Visitors look through this pane at a working exhibit and pass a 56 mm puzzle cube through it by hand; 12 are needed a year. It closes the front of a clear box 920 mm wide, covers the front edges of the side panes, and reaches from the deck 860 mm up to the underside of the roof pane, all joined without visible screws. Outside, a 20 mm high strip runs along its foot, and a sliding cover 190 mm wide shuts the way in; closed, it is centred and reaches from 4 to 182 mm above the deck. People lean a hand on the pane, say 100 N in the middle.

Clear acrylic can be cemented to the other panes with joints that hardly show, and it doesn't shatter over children's hands as plain glass would. I rout the pane from 8 mm sheet at its full 920 x 860 mm. Held at its edges, it bends by about 6 mm under 100 N in the middle, which can be seen but does no harm. The 8 mm edge also gives the cement a broad enough land.

The opening is 150 x 140 mm, room for a hand round the cube. It starts 22 mm above the deck, just over the foot strip, and the cover laps it by 20 mm at both sides and above, so no finger gets round. Its corners have a 12 mm radius, because a sharp inside corner in acrylic is where a crack starts. The router leaves the opening's rims square and sharp, and hands brush past them, so both rims, inside and outside, have a 1 mm chamfer. The outer one ends 1 mm above the foot strip, and the cover still laps the flat face by 19 mm at both sides and above, and by 17 mm below.

The part in CadQuery (millimetres):

```python
"""Case front, lying flat: y is the height above the deck, x = 0 the middle, and the outer face lies on z = 8."""

import cadquery as cq

CASE_W = 920
CASE_H = 860
CASE_T = 8
HATCH_W, HATCH_Z0, HATCH_Z1, HATCH_R = 150, 22, 162, 12  # the loading opening, above the deck: a hand with the cube passes
HATCH_BREAK = 1  # chamfer on both rims of the opening, where hands brush past


def case_panel(width, height):
    return cq.Workplane("XY").box(width, height, CASE_T, centered=(True, False, False))


hatch = (
    cq.Workplane("XY")
    .center(0, (HATCH_Z0 + HATCH_Z1) / 2)
    .rect(HATCH_W, HATCH_Z1 - HATCH_Z0)
    .extrude(CASE_T)
    .edges("|Z")
    .fillet(HATCH_R)
)
hatch_rims = cq.selectors.BoxSelector(
    (-HATCH_W / 2 - 1, HATCH_Z0 - 1, -1),
    (HATCH_W / 2 + 1, HATCH_Z1 + 1, CASE_T + 1),
)

result = (
    case_panel(CASE_W, CASE_H)
    .cut(hatch)
    .faces("|Z")
    .edges(hatch_rims)
    .chamfer(HATCH_BREAK)
)
```
